Please design the buffer for the shoulder and elbow end stops of a 5 kg robot arm. One part must serve both joints: four per arm, 1,600 a year.

Sizes are from the middle of its seat, width x height. At the shoulder the seat is a flat steel face, ±7 x ±5 mm. The lug that strikes it covers the full width, but only from -5 to +2 in height. At the elbow the seat is a flat cast face, -8 to +10 x -5 to +7, and the lug covers -6 to +5 x -5 to +4.

At the end of the working range, seat and lug are at least 5.5 mm apart, and the buffer mustn't touch yet. They become parallel 0.6° later, 5 mm apart.

It softens slow overruns. A full-speed runaway brings up to 100 J and about 32 kN; the buffer may be ruined then, but must be cheap to replace. Expect 5 to 40 °C, grease and oily dust.

The buffer has to be soft in a slow touch and expendable in a crash. In a runaway, 32 kN on the roughly 14 x 7 mm that the shoulder lug covers is over 300 MPa, which no elastomer survives, so I don't size it for that. I expect it to absorb a few joules, which a test must confirm.

I choose TPU of 95 Shore A, which is tough and stands grease. It is injection moulded in a simple mould, which gives flat faces and repeatable thickness.

The outline is 14 x 10 mm. That fills the shoulder seat, the smaller of the two, and also fits the elbow's. Thickness is 5 mm: the lug then lies flat on the face, 0.6° past the working range, instead of biting into one edge. The sides have 1° of draft for release, so the struck face is about 13.8 x 9.8 mm. The upright corners are rounded to 1 mm. The back is plain and flat, so it can be glued to either seat and scraped off after a crash.

CAD program (build123d, mm):

```python
"""Stop pad. For the shoulder (J2) and the elbow (J3)."""

import math
from types import SimpleNamespace as Sizes
from build123d import *

J2_STOP = Sizes(r=75, half=7, t=10, front=7.5, back=8.5, tail=5.8, seat=4, slide=1)  # the steel block whose end is the shoulder's seat; the pad takes only its width (twice half) and its height (t)
PAD_T = 5


def outline(*corners):
    """A face through corners (x, y) or (x, y, radius)."""
    points, ends = [Vector(c[0], c[1]) for c in corners], []
    for k, p in enumerate(points):
        a, b = (points[k - 1] - p).normalized(), (points[(k + 1) % len(points)] - p).normalized()
        r, half = corners[k][2] if len(corners[k]) > 2 else 0, math.radians(a.get_angle(b)) / 2
        ends.append((p + a * (r / math.tan(half)), p + (a + b).normalized() * (r / math.sin(half) - r), p + b * (r / math.tan(half))) if r else (p,))
    edges = []
    for here, there in zip(ends, ends[1:] + ends[:1]):
        edges += [Edge.make_three_point_arc(*here)] if len(here) == 3 else []
        edges += [Edge.make_line(here[-1], there[0])] if (here[-1] - there[0]).length > 1e-6 else []
    face = Face(Wire(edges))
    return face if face.normal_at().Z > 0 else -face


def window(x0, y0, x1, y1, r=0):
    return outline((x0, y0, r), (x1, y0, r), (x1, y1, r), (x0, y1, r))


face = window(-J2_STOP.half, -J2_STOP.t / 2, J2_STOP.half, J2_STOP.t / 2, 1)
thickness = PAD_T

with BuildPart() as pad:
    extrude(face, amount=thickness, taper=1)

result = pad.part
```
